The beam of a welding portal rests on two columns, each of two uprights between a lower and an upper flange. This is the plain front upright of the right column, 20 a year.

- Flanges: their facing sides are 1310 mm apart. Bolt heads begin 128 mm to either side of the upright's axis.
- Ties to the rear upright: 180 mm wide and 220 mm high, centred 180 and 1150 mm above the lower flange, on a flat rear face.
- Ladder tabs: 10 mm plates on the flat outer face, 130 and 1120 mm up.
- Load: 22 kN down, and 1.75 kN sideways at the top when the carriage brakes.
- The top may move no more than 0.2 mm under that side force, as the torch moves with it.

Stiffness governs here, not strength. A square hollow section gives equal stiffness both ways and flat faces for ties and tabs, and it only has to be sawn to length. I take 220 × 220 × 10 mm in S235, cut at 1310 mm.

Treated as a cantilever, it moves 1750 × 1310³/(3 × 210 000 × 58.9e6) = 0.11 mm. A 100 × 100 × 5 section would carry the load but move 2.3 mm.

Stress is low: about 4 MPa from bending and 3 MPa from the weight. Between its corners, drawn at 20 mm, each face is flat for 180 mm, just the width of the ties. EN 10219 allows corners of up to 30 mm at this wall, which leave 160 mm flat; the ties' edges then stand up to 1.7 mm off the post, and the weld has to fill that gap. The post leaves 18 mm to the bolt heads. The post has no holes; everything is welded to it.

The part in FreeCAD (millimetres):

```python
"""Post."""

import FreeCAD as App
import Part
from FreeCAD import Vector

POST = 220
POST_WALL = 10
POST_L = 1310


def rounded_bar(w, h, radius, length):
    """A bar along z, centred on the axis, with its long edges rounded."""
    bar = Part.makeBox(w, h, length, Vector(-w / 2, -h / 2, 0))
    corners = [e for e in bar.Edges if e.BoundBox.ZLength > length / 2]
    return bar.makeFillet(radius, corners)


def hollow(w, h, wall, length):
    """A cold-formed hollow section (EN 10219): corners of two walls."""
    outer = rounded_bar(w, h, 2 * wall, length)
    inner = rounded_bar(w - 2 * wall, h - 2 * wall, wall, length)
    return outer.cut(inner)


w = POST
h = POST
wall = POST_WALL
length = POST_L

result = hollow(w, h, wall, length)
Part.show(result)
```
